Four compressed-air lines must pass from fixed ports into a turning 19.95 mm shaft that has inlets 0.75, 6.25, 11.75 and 17.25 mm above the body's top face. The part sits on that face, centred in a 37 mm bore that is free for 6 mm down, and carries a housing at 18 mm height, centred by a 32 mm bore 7 mm deep. M8 machine screws pass through at x = ±30 mm. Two M4 screws hold the part to the body at x 22, y -10 and x -22, y 10; two M3 screws hold the housing to the part at x 28, y 10.5 and x -28, y -10.5; a 4 mm dowel at x 40, y 0 runs from the body through the part into the housing. Each line needs an M5 hose port at the side and a second feed from above at x ±26, y ±18.5; two more drive lines pass straight down at x 35.5, y ±10.5. A third drive-air hole opens in the body's top face at x -38.5, y -10.5, with an O-ring in an 8.1 mm pocket, and this part must close it. Pressure is 8 bar and the shaft swings half a turn. Keep within 100 mm diameter; the shop drills at most twelve diameters deep and needs 600 a year.

The shaft stays smooth and all the grooves go into this part, so no seal has to slide over a groove edge. Five grooves for PTFE rotary seals, 24.9 mm in diameter and 2.2 mm wide, stand at 5.5 mm pitch. Four air grooves of 27 mm lie between them. The 20.15 mm bore clears the shaft by 0.1 mm all round.

Nine grooves don't fit in an 18 mm plate, so they continue into a 5 mm spigot below and a 6 mm spigot above. The spigots also centre the body and the housing.

The plate is turned from 6061-T6 at 90 mm, then milled to 52 mm over two flats, which give the M5 ports a square face. Slanted 2 mm drillings link ports to grooves. The longest is about 18 mm, or nine diameters. Vertical holes and plugged cross drillings join the upper feeds to the same ports.

The part in CadQuery (millimetres):

```python
"""Distributor. The shaft turns about z, and the body's top face lies at z = 81."""

import math
import cadquery as cq

X, Y, Z = cq.Vector(1, 0, 0), cq.Vector(0, 1, 0), cq.Vector(0, 0, 1)
BOTH = (-1, 1)
COARSE = {2.5: 0.45, 3: 0.5, 4: 0.7, 5: 0.8, 6: 1.0, 8: 1.25}
DRILL_POINT, JIG_POINT = 140, 118  # carbide drills of mill and lathe; steel drills of the drill press


def turn(profile):
    """Revolves a closed run of (diameter, z) about z."""
    return cq.Workplane("XZ").polyline([(d / 2, z) for d, z in profile]).close().revolve(360, (0, 0, 0), (0, 1, 0))


def bore(at, way, profile):
    """A turned cutter at a point, with z along way."""
    return turn(profile).val().moved(cq.Location(cq.Plane(origin=at, normal=way)))


def point_of(d, angle=DRILL_POINT):
    return d / 2 / math.tan(math.radians(angle / 2))


def mouth(d, lead):
    return [(d + 2 * lead, 0), (d, lead)] if lead else [(d, 0)]


def drilled(at, way, d, depth, lead=0.0, point=DRILL_POINT):
    return bore(at, way, [(0, 0), *mouth(d, lead), (d, depth), (0, depth + point_of(d, point))])


def recess(at, way, d, depth):
    return bore(at, way, [(0, 0), (d, 0), (d, depth), (0, depth)])


def stepped(at, way, d, core, length, depth, lead):
    """The drill that goes first reaches deeper than the finished bore."""
    return bore(at, way, [(0, 0), *mouth(d, lead), (d, length), (core, length), (core, depth), (0, depth + point_of(core))])


def reamed(at, way, d, length, lead=0.3):
    return stepped(at, way, d, round(d - 0.2, 1), length, length + 1, lead)


def tapped(at, way, d, length, depth=None, lead=0.2):
    pitch = COARSE[d]
    return stepped(at, way, d, round(d - pitch, 2), length, depth or length + 2.5 * pitch, lead)


def band(inner, outer, z0, z1):
    return [(inner, z0), (outer, z0), (outer, z1), (inner, z1)]


BODY_TOP = 81
SEAM = 99
EDGE = 0.4
PORT = 5
FACE_GROOVE = 1.15
PORT_SEAL_POCKET = 8.1
SLIP = 0.03
UPPER_BEARING = (20, 37, 9)
MOUNT_X, DOWEL_X = 30, 40
DIRECT_X, DIRECT_Y = 35.5, 10.5  # hose-free ports A (rear) and B (front)
PLATE_SCREWS = [(s * 22, -s * 10) for s in BOTH]
HOUSING_SCREWS = [(s * 28, s * 10.5) for s in BOTH]
CABLE_BORE = 7
PORT_Z, SEAL_PITCH = 90, 5.5
ROTARY_SEALS = [PORT_Z + k * SEAL_PITCH for k in range(-2, 3)]
CHANNELS = [PORT_Z + k * SEAL_PITCH for k in (-1.5, -0.5, 0.5, 1.5)]
BASE_D, BASE_FLAT = 90, 26
HOUSING_SEAT, SHAFT_BORE = 32, 20.15
LOWER_SPIGOT_D, UPPER_SPIGOT_D, PLATE_BOTTOM, PLATE_TOP = UPPER_BEARING[1] - 0.06, HOUSING_SEAT - 0.06, 76, 105
SEAL_FLOOR = 24.9
SEAL_WIDTH = 2.2
RING_FLOOR, RING_WIDTH = 27, 1.6  # the air grooves lie between the seals, so that the shaft is smooth
LINE_X, LINE_Y = 26, 18.5  # hose-free ports of the four air lines
PLUG_FACE, SPOT_FACE = 39.3, 6.5
SIDE_PORTS = [(-10, 1, 88), (-8.6, -1, PORT_Z), (8.6, -1, PORT_Z), (10, 1, 94)]
DIRECT_PORTS = [(sx * LINE_X, sy * LINE_Y) for sx in BOTH for sy in BOTH] + [(DIRECT_X, s * DIRECT_Y) for s in BOTH]
PLATE_SCREW_Z = SEAM - 5
CENTRING_BORE = 9
PLATE_OUTSIDE = [(LOWER_SPIGOT_D - 1.2, PLATE_BOTTOM), (LOWER_SPIGOT_D, PLATE_BOTTOM + 0.6), (LOWER_SPIGOT_D, BODY_TOP), (BASE_D - 2 * EDGE, BODY_TOP), (BASE_D, BODY_TOP + EDGE),
                 (BASE_D, SEAM - EDGE), (BASE_D - 2 * EDGE, SEAM), (UPPER_SPIGOT_D + 1.2, SEAM), (UPPER_SPIGOT_D, SEAM + 0.6), (UPPER_SPIGOT_D, PLATE_TOP - 0.6), (UPPER_SPIGOT_D - 1.2, PLATE_TOP)]
PLATE_INSIDE = [(SHAFT_BORE + 1, PLATE_TOP), (SHAFT_BORE, PLATE_TOP - 0.5), (SHAFT_BORE, PLATE_BOTTOM + 0.5), (SHAFT_BORE + 1, PLATE_BOTTOM)]
SPIGOT_SEALS = [(BODY_TOP + PLATE_BOTTOM) / 2, (SEAM + PLATE_TOP) / 2]
SPIGOT_GROOVES = [band(d - 2.4, BASE_D, z - 1, z + 1) for d, z in zip((UPPER_BEARING[1], HOUSING_SEAT), SPIGOT_SEALS)]
ROTARY_GROOVES = [band(CABLE_BORE, SEAL_FLOOR, z - SEAL_WIDTH / 2, z + SEAL_WIDTH / 2) for z in ROTARY_SEALS]
RING_GROOVES = [band(CABLE_BORE, RING_FLOOR, z - RING_WIDTH / 2, z + RING_WIDTH / 2) for z in CHANNELS]
PLATE_HOLES = [
    *[drilled((s * MOUNT_X, 0, SEAM), -Z, CENTRING_BORE, SEAM - BODY_TOP + 0.5, 0.2) for s in BOTH],
    reamed((DOWEL_X, 0, SEAM), -Z, 4 + SLIP, SEAM - BODY_TOP + 0.5),
    *[recess((x, y, SEAM), -Z, 7.6, SEAM - PLATE_SCREW_Z) for x, y in PLATE_SCREWS],
    *[drilled((x, y, SEAM), -Z, 4.5, SEAM - BODY_TOP + 0.5) for x, y in PLATE_SCREWS],
    *[tapped((x, y, SEAM), -Z, 3, 8) for x, y in HOUSING_SCREWS],
    *[recess((x, y, SEAM), -Z, PORT_SEAL_POCKET, FACE_GROOVE) for x, y in DIRECT_PORTS],
    *[drilled((DIRECT_X, s * DIRECT_Y, SEAM), -Z, 4.2, SEAM - BODY_TOP + 0.5) for s in BOTH],
    *[drilled((math.copysign(LINE_X, x), side * LINE_Y, SEAM), -Z, 4.2, SEAM - z) for x, side, z in SIDE_PORTS],
    *[tapped((x, side * BASE_FLAT, z), Y * -side, PORT, 6.3, 9) for x, side, z in SIDE_PORTS],
    *[recess((math.copysign(BASE_D / 2, x), side * LINE_Y, z), X * -math.copysign(1, x), SPOT_FACE, BASE_D / 2 - PLUG_FACE) for x, side, z in SIDE_PORTS],
    *[tapped((math.copysign(PLUG_FACE, x), side * LINE_Y, z), X * -math.copysign(1, x), 4, 5.5, PLUG_FACE - abs(x)) for x, side, z in SIDE_PORTS],
]


def feed_drilling(port, level):
    """The slanted drilling from a side port to its ring groove."""
    x, side, z = port
    start = cq.Vector(x, side * BASE_FLAT, z - 0.15 * (level - z))
    way = cq.Vector(0.9 * x, side * math.sqrt((RING_FLOOR / 2) ** 2 - (0.9 * x) ** 2), level) - start
    return drilled(start, way, 2, round(way.Length + 0.4, 1), point=JIG_POINT)


FEED_DRILLINGS = [feed_drilling(port, level) for port, level in zip(SIDE_PORTS, CHANNELS)]

plate = turn(PLATE_OUTSIDE + PLATE_INSIDE)
for profile in SPIGOT_GROOVES + ROTARY_GROOVES + RING_GROOVES:
    plate = plate.cut(turn(profile))

flats = (
    cq.Workplane("XY")
    .box(2 * BASE_D, 2 * BASE_FLAT, SEAM - BODY_TOP)
    .edges("|X")
    .chamfer(EDGE)
    .union(cq.Workplane("XY").box(2 * BASE_D, BASE_FLAT * 1.5, 2 * (PLATE_TOP - PLATE_BOTTOM)))
    .translate((0, 0, (BODY_TOP + SEAM) / 2))
)
plate = plate.intersect(flats)

for hole in PLATE_HOLES + FEED_DRILLINGS:
    plate = plate.cut(hole)

result = plate
```
